This part closes the top of a small robot's tub and carries the post on which its body tilts. Datum: centre of the tub's rim, x forward, z up, in mm.

- Tub: 177 × 110 outside, corners R7, walls 2.5. The inner half of its rim stands 1.4 proud. M3 threads at x ±82, y ±48.5, level with the rim.
- Post on top: four M3 screws at x -43.5 and -19.5, y ±12. It brings 27 N down and 1.1 N m fore and aft.
- Cable grommet at x -58, y 0: 12 mm hole in a 3 mm panel.
- The side walls have slots 13 wide at x ±58, open at the top, for axles at z -13 with 11 mm hubs. Close them above the hubs. Felt rings 22 mm across, glued to the outside of the tub, seal the gap round each hub.
- A 25 mm fan stands 5 mm inside the rear wall, its top at z -0.6. No air may pass over it.
- Height above the rim: 8 at most.
- Desert sun, 70 °C on dark faces, blowing sand. Ten a year.

The post's moment decides the underside. Over a 24 mm screw square, 1.1 N m pulls 1.1 / 0.024 / 2 = 23 N on each of two screws. The plate is 3 mm, as the grommet wants, so each post screw gets a 9 mm boss that makes room for a brass insert. Ribs 3 mm deep run through the boss lines and along both sides, and take the load out to the walls.

I print it in ASA, which bears 70 °C, on its top face, so that ribs and bosses grow upward. A rebate 1.6 mm deep drops over the tub's raised rim with 0.3 mm of play a side; it locates the lid and makes sand turn a corner. Tongues 12.4 mm wide hang into the axle slots and end in an arc of 13 mm diameter round the hubs. A thick pad at the rear comes down to 1 mm above the fan and roofs its well. Bare plastic needs play there, and even a slit of 0.3 mm would let air slip over the fan. So I stick soft closed-cell EPDM foam, 2 mm thick, over the pad's whole underside, 14.7 × 28.2 mm; the lid squeezes it to half its thickness on the fan and closes the gap. The lid's screw heads sink 2 mm into the deck, which is 6 mm above the rim.

The part in CadQuery (millimetres):

```python
"""Lid. Here z counts from the ground, so the tub's rim is at z 53."""

import cadquery as cq

SIDES = (-1, 1)  # right, left
PLAY = 0.3  # between printed pieces
INSERT_D = 4
M3_CLEAR = 3.4
M3_HEAD = 6.4
BOSS_D = 9
WHEEL_D = 80
WHEELBASE = 116
HUB_D = 11
AXLE_HOLE = HUB_D + 2
AXLE_Z = WHEEL_D / 2
TUB_L, TUB_W, TUB_R, TUB_WALL, FLOOR_T = 177, 110, 7, 2.5, 2.4
TUB_Z = 25
LID_Z = 53
DECK_Z = 59
LID_T = 3
LID_EDGE = 2
STEP_H = 1.6  # the rebate that locates the lid
LID_SCREWS = [(x * 82, y * 48.5) for x in SIDES for y in SIDES]
LID_SEAT_Z = 57
GROMMET_X = -58
GROMMET_HOLE = 12
TUB_FAN = (25, 20, 2.8, 22.6, 14)
FAN_T = 10
FILTER_T = 3
PLENUM = 2
WELL_WALL = 1.6
SEAL_GAP = 1  # over the fan, filled by 2 mm foam stuck under the pad
TUB_FAN_AT = (TUB_WALL + FILTER_T + PLENUM + FAN_T - TUB_L / 2, 0, TUB_Z + FLOOR_T + TUB_FAN[0] / 2)
PITCH_AT = (-29, 0, 94)
POST_X = (-19, 14)
POST_SCREWS = [(sum(POST_X) / 2 + x * 12, y * 12) for x in SIDES for y in SIDES]  # 24 mm square


def block(x, y, z):
    """A box between two limits on each axis; a single number is a width about zero."""
    spans = [sorted(v) if isinstance(v, (tuple, list)) else (-v / 2, v / 2) for v in (x, y, z)]
    return cq.Workplane("XY").box(*(b - a for a, b in spans)).translate(tuple((a + b) / 2 for a, b in spans))


def rounds(d, z0, z1, at=((0, 0),)):
    return cq.Workplane("XY", origin=(0, 0, min(z0, z1))).pushPoints(at).circle(d / 2).extrude(abs(z1 - z0))


def rounded_block(x, y, r, z0, z1):
    return block(x, y, (z0, z1)).edges("|Z").fillet(r)


under, post = DECK_Z - LID_T, [(PITCH_AT[0] + x, y) for x, y in POST_SCREWS]
lid = (
    rounded_block(TUB_L, TUB_W, TUB_R, LID_Z, DECK_Z)
    .faces(">Z").edges().chamfer(LID_EDGE)
    .cut(rounded_block(TUB_L - 2 * TUB_WALL, TUB_W - 2 * TUB_WALL, TUB_R - TUB_WALL, LID_Z, under))
    .cut(rounded_block(TUB_L - TUB_WALL + PLAY, TUB_W - TUB_WALL + PLAY, TUB_R - TUB_WALL / 2, LID_Z, LID_Z + STEP_H))
    .union(rounds(BOSS_D - 2.4, LID_Z, under, LID_SCREWS))
    .union(rounds(BOSS_D, LID_Z + STEP_H, under, LID_SCREWS))
    .union(rounds(BOSS_D, under - 3, under, post))
)
for y in SIDES:
    lid = lid.union(block(TUB_L - 2 * (TUB_WALL + PLAY), (y * 35, y * 37), (under - 3, under)))  # ribs that carry the post's load to the walls
for x in sorted({x for x, _ in post}):
    lid = lid.union(block((x - 1, x + 1), TUB_W - 2 * (TUB_WALL + PLAY), (under - 3, under)))
lid = lid.union(
    block((TUB_WALL + PLAY - TUB_L / 2, TUB_FAN_AT[0]), TUB_FAN[0] + 2 * WELL_WALL, (TUB_FAN_AT[2] + TUB_FAN[0] / 2 + SEAL_GAP, under))
)  # roof of the fan's well
axles = [(x * WHEELBASE / 2, AXLE_Z) for x in SIDES]
for x, _ in axles:  # tongues that close the axle slots
    for y in SIDES:
        lid = lid.union(
            block(
                (x - AXLE_HOLE / 2 + PLAY, x + AXLE_HOLE / 2 - PLAY),
                (y * TUB_W / 2, y * (TUB_W / 2 - TUB_WALL + 0.2)),
                (AXLE_Z + 3.8, LID_Z + STEP_H),
            )
        )
lid = (
    lid.cut(cq.Workplane("XZ").pushPoints(axles).circle(AXLE_HOLE / 2).extrude(TUB_W / 2 + 1, both=True))
    .cut(rounds(M3_CLEAR, LID_Z, DECK_Z, LID_SCREWS))
    .cut(rounds(M3_HEAD, LID_SEAT_Z, DECK_Z, LID_SCREWS))
    .cut(rounds(INSERT_D, DECK_Z, under - 3, post))
    .cut(rounds(GROMMET_HOLE, DECK_Z, under, [(GROMMET_X, 0)]))
)

result = lid
```
